Sealing and gripping a motor's signal lead is this part's whole job; 20,000 a year.

- The lead has a round jacket of 5.5 mm and comes straight up through a 6 mm hole in a flat metal cover.
- A rigid fitting, screwed down on the cover, surrounds the part. Measured from the cover, its seat tapers from 9.6 mm at the foot to 9.4 at 6 mm height. There it steps in to an 8 mm opening, which is open at the top, 7.5 mm up.
- The joint must keep out dust and water jets to IP55.
- A pull of 30 N on the lead must not move it.
- Air round it reaches about 97 °C; a little grease or oil may get on it.
- It is slid along the lead before the connector is fitted.

Oil and grease point to NBR, pressed in a shut mould. Its limit is about 100 °C, so 97 °C leaves only 3 K; that is the part's weak point and needs a heat run.

The outside copies the seat's taper, so the part centres itself. Its shoulder is 6.8 mm high in a seat of 6, and the screws squeeze it by 0.8 mm, about 12 %. This presses the foot onto the cover round the 6 mm hole and the wall against the lead. The 8 mm neck stands in the open top, where displaced rubber can rise.

The bore is 5 mm, half a millimetre under the jacket. The rubber is stretched by a tenth before the squeeze adds to its grip. I estimate that it holds about 34 N with the loosest sizes, just over the 30 asked, so a pull test has to confirm it.

The part in FreeCAD (millimetres):

```python
"""Encoder grommet."""

import math
import FreeCAD as App
import Part
from FreeCAD import Vector

ENCODER_CABLE_D = 5.5
OUTLET_DRAFT = 1
SIGNAL_H = 7.5
BUSH_D = 9.4
BUSH_NECK_D = 8
BUSH_H = 6
BUSH_SQUEEZE = 0.8
BUSH_BORE = ENCODER_CABLE_D - 0.5  # stretched over the lead, which it seals and holds against a pull


def lean(height, draft):
    """What a diameter loses over a height."""
    return 2 * height * math.tan(math.radians(draft))


neck_z = BUSH_H + BUSH_SQUEEZE
bush = Part.makeCone((BUSH_D + lean(BUSH_H, OUTLET_DRAFT)) / 2, BUSH_D / 2, neck_z)
neck = Part.makeCylinder(BUSH_NECK_D / 2, SIGNAL_H - neck_z, Vector(0, 0, neck_z))
bore = Part.makeCylinder(BUSH_BORE / 2, SIGNAL_H + 2, Vector(0, 0, -1))
grommet = bush.fuse(neck).cut(bore).removeSplitter()

result = grommet
Part.show(result)
```
